The outer rotor of a generator's alternator needs a body that carries twelve magnets round the stator and closes their magnetic circuit.

- Datum: the crankshaft's axis and the front face of the hub's 62 mm flange, which lies inside the part.
- Hub: spigot 30 mm; nine holes at radius 23 mm, 40° apart, every third an M6 thread, the others 5.1 mm for rivets.
- Magnets: outer faces at radius 74.5 mm, from 12 to 52 mm behind the datum, about 0.47 mWb each.
- A fan lies on the front, with six 14 mm air holes at radius 45 mm, 30° to either side of each thread.
- An ignition pickup, its tip at radius 78.4 mm and 53 mm behind the datum, needs a 0.5 mm gap and one signal a turn, 55° anticlockwise from a thread and 115° from the hub's keyway, seen from the front.
- A fixed guard stands 63 mm behind the datum.
- 4,800 rpm; torque peaks estimated at 130 N·m; damp air.
- 30,000 a year.

This is a magnetic part first. Soft steel carries flux well and also draws well, so I make a cup from DC01 sheet in one draw, then trim, pierce and zinc-plate it.

- **Wall, 3.42 mm.** Each magnet's flux parts two ways: 0.235 mWb / (3.42 x 40 mm²) = 1.7 T, still below saturation. The outside then lies 0.5 mm from the pickup. A drawn wall thickens toward its rim, though, by a tenth or more: 0.34 mm would take most of that gap. So the die must iron the wall to 3.42 mm in the same stroke.
- **Corner.** Its inner radius is 10.5 mm. The magnets begin 12 mm from the floor, so they sit on straight wall.
- **Depth, 60 mm inside.** The rim stays 3 mm from the guard.
- **Floor.** A 30.1 mm hole centres the cup on the hub. Six rivets take the torque: 130 N·m / (6 x 23 mm) = 940 N each, or 54 MPa on the edge of a 5.1 mm hole. Three more holes pass the fan's bolts, and six of 14 mm let air through.
- **Timing.** The pickup reads a 5 mm hole in the wall, so no separate trigger is needed. But the floor's holes fit the hub in three positions, and two of them put the spark 120° out. The riveting fixture must therefore hold the hub by its keyway and the cup by its timing hole.

The finished rotor is balanced by drilling the floor.

The part in build123d (millimetres):

```python
"""Rotor cup. The crankshaft's axis is y, and the front faces -y; the brief's datum face, on the inside of the floor, lies at y = -108."""

import math
from build123d import *

def polar(r, angle, at=(0, 0)):
    return at[0] + r * math.cos(math.radians(angle)), at[1] + r * math.sin(math.radians(angle))


def circle_of(count, r, start=0, at=(0, 0)):
    return [polar(r, start + k * 360 / count, at) for k in range(count)]


CLEAR = {3: 3.4, 3.5: 3.9, 4: 4.5, 4.2: 4.6, 5: 5.5, 6: 6.6, 8: 9}  # clearance hole for each screw
WAYS = {"X": Vector(1, 0, 0), "Y": Vector(0, 1, 0), "Z": Vector(0, 0, 1)}
PLANES = {"X": Plane.YZ, "Y": Plane.XZ, "Z": Plane.XY}  # a sketch across X is drawn in (y, z), across Y in (x, z), across Z in (x, y)
STATOR_D = 140
AIR_GAP = 1
MAGNET_T = 3.5
CUP_R = STATOR_D / 2 + AIR_GAP + MAGNET_T
CUP_T, CUP_CORNER, CUP_Y = 3.42, 10.5, (-108, -48)  # inside of the floor, rim
HUB_SPIGOT = 30
ROTOR_HOLES, ROTOR_VENTS, ROTOR_VENT_D = circle_of(9, 23, 30), circle_of(6, 45), 14
ROTOR_BOLTS, ROTOR_RIVETS = ROTOR_HOLES[::3], ROTOR_HOLES[1::3] + ROTOR_HOLES[2::3]  # the bolts hold fan and starter cup; the rivets take the firing stroke's 130 N m
RIVET_HOLE = 5.1
TIMING_HOLE_D, TIMING_HOLE_Y = 5, CUP_Y[1] - 7
FAN_Y = CUP_Y[0] - CUP_T
SPARK_ADVANCE = 25


def outline(corners, r=0):
    """A sketch through corners (u, v) or (u, v, radius); r rounds those that name no radius."""
    spots, ends, edges = [Vector(c[0], c[1]) for c in corners], [], []
    for k, (here, corner) in enumerate(zip(spots, corners)):
        radius = corner[2] if len(corner) > 2 else r
        if radius <= 0:
            ends.append((here, None, here))
            continue
        back, on = (spots[k - 1] - here).normalized(), (spots[(k + 1) % len(spots)] - here).normalized()
        half = math.acos(back.dot(on)) / 2
        leg = radius / math.tan(half)
        ends.append((here + back * leg, here + (back + on).normalized() * (radius / math.sin(half) - radius), here + on * leg))
    for k, (start, middle, end) in enumerate(ends):
        if (start - ends[k - 1][2]).length > 1e-6:
            edges.append(Edge.make_line(ends[k - 1][2], start))
        if middle is not None:
            edges.append(Edge.make_three_point_arc(start, middle, end))
    return Face(Wire(edges))


def disc(d, at=(0, 0)):
    return Face(Wire.make_circle(d / 2, Plane(origin=(*at, 0))))


def discs(d, spots):
    return [disc(d, at) for at in spots]


def laid(sketch, axis, at):
    return Pos(WAYS[axis] * at) * (PLANES[axis] * sketch)


def prisms(sketches, axis, start, end, draft=0):
    """Sketches extruded along an axis; with draft they narrow from start to end."""
    way, out = WAYS[axis] * (end - start), []
    for sketch in sketches if isinstance(sketches, list) else [sketches]:
        solid = Solid.extrude(laid(sketch, axis, start), way)
        if draft:
            walls = [f for f in solid.faces() if abs(f.normal_at().dot(WAYS[axis])) < 0.5]
            solid = solid.draft(walls, Plane(WAYS[axis] * start, z_dir=way), draft)
        out.append(solid)
    return out


def prism(sketch, axis, start, end, draft=0):
    return prisms(sketch, axis, start, end, draft)[0]


def pocket(sketches, axis, start, end, draft=0):
    add(prisms(sketches, axis, start, end, draft), mode=Mode.SUBTRACT)


def spun(profile, axis="Z", at=(0, 0)):
    """A profile (radius, place along the axis[, corner radius]) revolved about the axis through at."""
    flat = outline([(c[0], -c[1] if axis == "Y" else c[1], *c[2:]) for c in profile])
    return PLANES[axis] * (Pos(*at) * Solid.revolve(Plane.XZ * flat, 360, Axis.Z))


def turned(profile, axis="Z", spots=((0, 0),)):
    add([spun(profile, axis, at) for at in spots])


def drawn_cup(r, floor, rim, thick, corner):
    """The profile of a cup along y: inner radius, the inside of its floor, its rim."""
    under = floor - math.copysign(thick, rim - floor)
    return [(0, floor), (r, floor, corner), (r, rim), (r + thick, rim), (r + thick, under, corner + thick), (0, under)]


def rotor_holes():
    return [disc(HUB_SPIGOT + 0.1), *discs(CLEAR[6], ROTOR_BOLTS), *discs(RIVET_HOLE, ROTOR_RIVETS), *discs(ROTOR_VENT_D, ROTOR_VENTS)]


with BuildPart() as p:
    turned(drawn_cup(CUP_R, *CUP_Y, CUP_T, CUP_CORNER), "Y")
    pocket(rotor_holes(), "Y", FAN_Y, CUP_Y[0])
    add(prism(disc(TIMING_HOLE_D, (TIMING_HOLE_Y, 0)), "X", 2 - CUP_R, -CUP_R - 5).rotate(Axis.Y, -SPARK_ADVANCE), mode=Mode.SUBTRACT)  # the pickup reads this hole

result = p.part
```
